The hollow column of a desktop router needs its front wall. Heights are from the column's foot, sides from its middle.

- It joins two side bars, 12 mm thick, centred 64 mm either side and 601 mm high, with M4 threads at 65, 241, 405 and 587 mm. The box measures 140 x 92 mm and takes 85 N m of twist.
- A motor 57 mm square passes through, centred 35 mm up. Two M4 screws at 61 mm, 45 mm either side, tie the wall to the axis in front.
- A power supply hangs inside on M4 threads at 230 and 380 mm, 25 mm either side.
- A hollow arm meets the wall from 421 to 577 mm. Its leads need 50 x 100 mm, between 14 mm left and 58 mm right.
- Three leads leave above the arm's lid, at 579 mm, through M12 x 1.5 glands.
- Mains wires pass inside.
- 300 a year.

This wall closes a box, so it works in shear. 85 N m over an enclosed 128 x 86 mm gives 3.9 N per mm of edge, or about 580 N on each of four M4 screws a side. A 6 mm plate of 6061 takes that and still has room for countersunk heads and for the glands' threads. Everything else is openings, which suits a laser.

At the foot a notch 62 wide and 68 high clears the motor by 2.5 at the sides. The leads to the arm get a window of 60 x 110, set 22 to the right to miss the units on the left. Its corners have 8 mm radii, since it interrupts the shear path.

The three gland holes sit at 590, between the arm's lid and the top edge, 30 apart. An M4 thread low on the left takes an earth stud. Every round hole is filled by a screw, a stud or a gland: even one open 3.4 mm hole low in the wall would open the space with the mains wires toward the cutter, and let metal chips in.

The part in build123d (millimetres):

```python
"""Column front."""

from build123d import *

def pair(a, *others):
    """Points at -a and +a, for each of the second coordinates."""
    return [(s * a, b) for b in others for s in (-1, 1)]


def grid(a, b, centre=(0, 0)):
    return [(centre[0] + u, centre[1] + v) for u, v in pair(a, -b, b)]


PITCH = {3: 0.5, 4: 0.7, 5: 0.8, 6: 1.0, 8: 1.25}
TAP_DRILL = {3: 2.5, 4: 3.3, 5: 4.2, 6: 5.0, 8: 6.8}
CLEAR = {3: 3.4, 4: 4.5, 5: 5.5, 6: 6.6}
CONE = 2.24
FOOT_H = 25
BASE_T = 10
BASE_TOP = FOOT_H + BASE_T
TIE_BOLTS = pair(45, 61)                    # they tie the column to the axis in front
COLUMN_W = 140
COLUMN_TOP = 636
SIDE_T = 12
PANEL_T = 6
COLUMN_IN = COLUMN_W / 2 - SIDE_T
SIDE_MID = COLUMN_IN + SIDE_T / 2
PANEL_BOLT_Z = (100, 276, 440, 622)
PANEL_BOLTS = pair(SIDE_MID, *PANEL_BOLT_Z)
MOTOR_NOTCH = (62, 68)
DUCT_AT, DUCT = (22, 545), (60, 110)        # cable window inside the arm
OUTLETS, OUTLET_D = [(x, 625) for x in (-30, 0, 30)], 12  # cable glands, M12 x 1.5
SUPPLY_Z = 340
SUPPLY_BOLTS = grid(25, 75)
EARTHS = {"Left side": (848, 120), "Right side": (838, 104), "Column front": (-48, 122), "Column back": (-30, 160),
          "Left arm": (656, 467), "Right arm": (674, 489)}  # a stud inside each plate that mains wires pass
WAYS = {"+X": (1, 0, 0), "-X": (-1, 0, 0), "+Y": (0, 1, 0), "-Y": (0, -1, 0), "+Z": (0, 0, 1), "-Z": (0, 0, -1)}
DOWN = (Align.CENTER, Align.CENTER, Align.MAX)


def spots(way, level, points=((0, 0),)):
    """Places on the face that looks along way, at that level; points give the other two coordinates in the order x, y, z."""
    k = "XYZ".index(way[1])
    return [Plane((*p[:k], level, *p[k:]), x_dir=(0, 1, 0) if k == 0 else (1, 0, 0), z_dir=WAYS[way]).location for p in points]


def about(centre, points):
    return [(centre[0] + a, centre[1] + b) for a, b in points]


def slab(x, y, z, mode=Mode.ADD):
    with Locations((sum(x) / 2, sum(y) / 2, sum(z) / 2)):
        Box(abs(x[1] - x[0]), abs(y[1] - y[0]), abs(z[1] - z[0]), mode=mode)


def both(size):
    return -size / 2, size / 2


def drilled(places, d, depth):
    with Locations(*places):
        Cylinder(d / 2, depth, align=DOWN, mode=Mode.SUBTRACT)


def sunk(places, d):
    """A 90 degree cone of that diameter at the face."""
    with Locations(*places):
        Cone(0.5, d / 2, d / 2 - 0.5, align=DOWN, mode=Mode.SUBTRACT)


def tapped(places, d, depth, through=False):
    drilled(places, d, depth)
    if not through:
        drilled(places, TAP_DRILL[d], depth + 3 * PITCH[d])


def clear(places, d, depth):
    drilled(places, CLEAR[d], depth)


def countersunk(places, d, depth):
    clear(places, d, depth)
    sunk(places, CONE * d)


def window(places, size, radius, depth):
    with BuildSketch(*places) as shape:
        RectangleRounded(*size, radius)
    extrude(shape.sketch, amount=-depth, mode=Mode.SUBTRACT)


def column_panel():
    """Lies flat with its outer face on top; y is the height above the bench."""
    with BuildPart(mode=Mode.PRIVATE) as panel:
        slab(both(COLUMN_W), (BASE_TOP, COLUMN_TOP), (0, PANEL_T))
        countersunk(spots("+Z", PANEL_T, PANEL_BOLTS), 4, PANEL_T)
    return panel.part


with BuildPart() as panel:
    add(column_panel())
    window(spots("+Z", PANEL_T, [(0, BASE_TOP)]), (MOTOR_NOTCH[0], 2 * MOTOR_NOTCH[1]), 3, PANEL_T)
    window(spots("+Z", PANEL_T, [DUCT_AT]), DUCT, 8, PANEL_T)
    tapped(spots("+Z", PANEL_T, OUTLETS), OUTLET_D, PANEL_T, through=True)
    tapped(spots("+Z", PANEL_T, [EARTHS["Column front"]]), 4, PANEL_T, through=True)
    clear(spots("+Z", PANEL_T, about((0, BASE_TOP), TIE_BOLTS)), 4, PANEL_T)
    countersunk(spots("+Z", PANEL_T, about((0, SUPPLY_Z), SUPPLY_BOLTS)), 4, PANEL_T)

result = panel.part
```
